The outer face of the robot's rear wheel hub is open: bolt heads, a bearing and six 18 mm holes show. Design a cover that turns with the hub and keeps rain and grit out.

Datum is the hub's flat outer face, on the wheel's axis. The face is 152 mm across and lies 8 mm deep inside a ring of spokes. Between the spokes turn twelve rubber rollers, 62 mm thick, whose axes pass 98 mm from the wheel's axis and 16 mm below the face. Their bays cut the face back to 131 mm across. On it stand six bolt heads, 8.5 mm across and 5 mm high, on a 108 mm circle. In the middle is a washer that does not turn, 25 mm across and 3 mm high, with a screw head 10.5 mm across that ends 6.3 mm up. Under the washer the bearing's inner ring, 27 mm across and flush with the face, stands still too.

Six 4.5 mm holes on a 72 mm circle, midway between the bolts, pass through the 32 mm thick hub and can be reached from behind. Sun, rain and kicks are the only loads. Quantity: 200 a year.

At 200 a year a mould is hard to pay back, so the cap is printed. ASA stands sunlight and rain.

It is a dome 146 mm across, which leaves 3 mm all round inside the spokes. The rollers reach further in, so the rim's lower edge is bevelled by 6 mm at 45 degrees and clears them by 2.3 mm; a square edge would foul them by 1.3 mm. The rim is 10 mm high and the crown 21 mm. The flat back lies on the hub and closes its six holes. Pockets of 11 mm, 5.6 mm deep, clear the bolt heads.

The middle pocket must clear parts that stand still while the cap turns. It is 28 mm wide and 4 mm deep round the washer, then narrows as a cone to 11 mm depth over the screw head. The cone also prints with less support than a flat ceiling.

Three 5 mm holes in the back, 10 mm deep, take M4 threaded inserts. The screws come through the hub, so none shows outside. Six shallow grooves, 2.4 mm wide, divide the dome into petals.

The model, in FreeCAD:

```python
"""Hub cap."""

import FreeCAD as App
import Part
from FreeCAD import Vector
from math import cos, hypot, radians, sin, sqrt


def polar(r, angle):
    return r * cos(radians(angle)), r * sin(radians(angle))


def ring_of(r, count, start=0):
    return [polar(r, start + 360 * k / count) for k in range(count)]


HUB_CAP_R = 73
HUB_BOLTS = ring_of(54, 6)
HUB_CAP_SCREWS = ring_of(36, 6, 30)


def holes(points, d, depth):
    return [Part.makeCylinder(d / 2, depth, Vector(x, y, 0)) for x, y in points]


def petal(inset, radius):
    """A petal's prism, its sides moved in by inset and its two inner corners rounded."""
    start, end = 22 + inset, HUB_CAP_R + 2
    slope = (23 - 8) / (end - 22)

    def side(x):
        return 8 + (x - 22) * slope - inset * hypot(1, slope)

    corners = [(start, -side(start)), (end, -side(end)), (end, side(end)), (start, side(start))]
    points = [Vector(x, y, 7) for x, y in corners]
    prism = Part.Face(Part.makePolygon(points + points[:1])).extrude(Vector(0, 0, 17))
    edges = [e for e in prism.Edges
             if abs(e.CenterOfMass.x - start) < 0.01 and abs(e.CenterOfMass.y) > 1]
    return prism.makeFillet(radius, edges)


def cap_dome(sunk):
    rim, crown = 10 - sunk, 21 - sunk
    radius = (HUB_CAP_R**2 + (crown - rim)**2) / (2 * (crown - rim))
    middle = HUB_CAP_R / 2
    top, edge = Vector(0, 0, crown), Vector(HUB_CAP_R, 0, rim)
    lines = Part.makePolygon([top, Vector(0, 0, 0), Vector(HUB_CAP_R - 6, 0, 0),
                              Vector(HUB_CAP_R, 0, 6), edge])
    arc = Part.Arc(edge, Vector(middle, 0, crown - radius + sqrt(radius**2 - middle**2)), top)
    section = Part.Face(Part.Wire(lines.Edges + [arc.toShape()]))
    return section.revolve(Vector(0, 0, 0), Vector(0, 0, 1), 360)


def make_hub_cap():
    groove = petal(0, 5.5 + 2.4).cut(petal(2.4, 5.5))
    sunk_dome = cap_dome(1.2)
    part = cap_dome(0)
    for k in range(6):
        turned = groove.rotated(Vector(0, 0, 0), Vector(0, 0, 1), 30 + 60 * k)
        part = part.cut(turned.cut(sunk_dome))
    pocket = Part.makeCylinder(14, 4).fuse(Part.makeCone(14, 7, 7, Vector(0, 0, 4)))
    part = part.cut(pocket)
    for hole in holes(HUB_BOLTS, 11, 5.6) + holes(HUB_CAP_SCREWS[::2], 5, 10):
        part = part.cut(hole)
    return part


result = make_hub_cap()
Part.show(result)
```
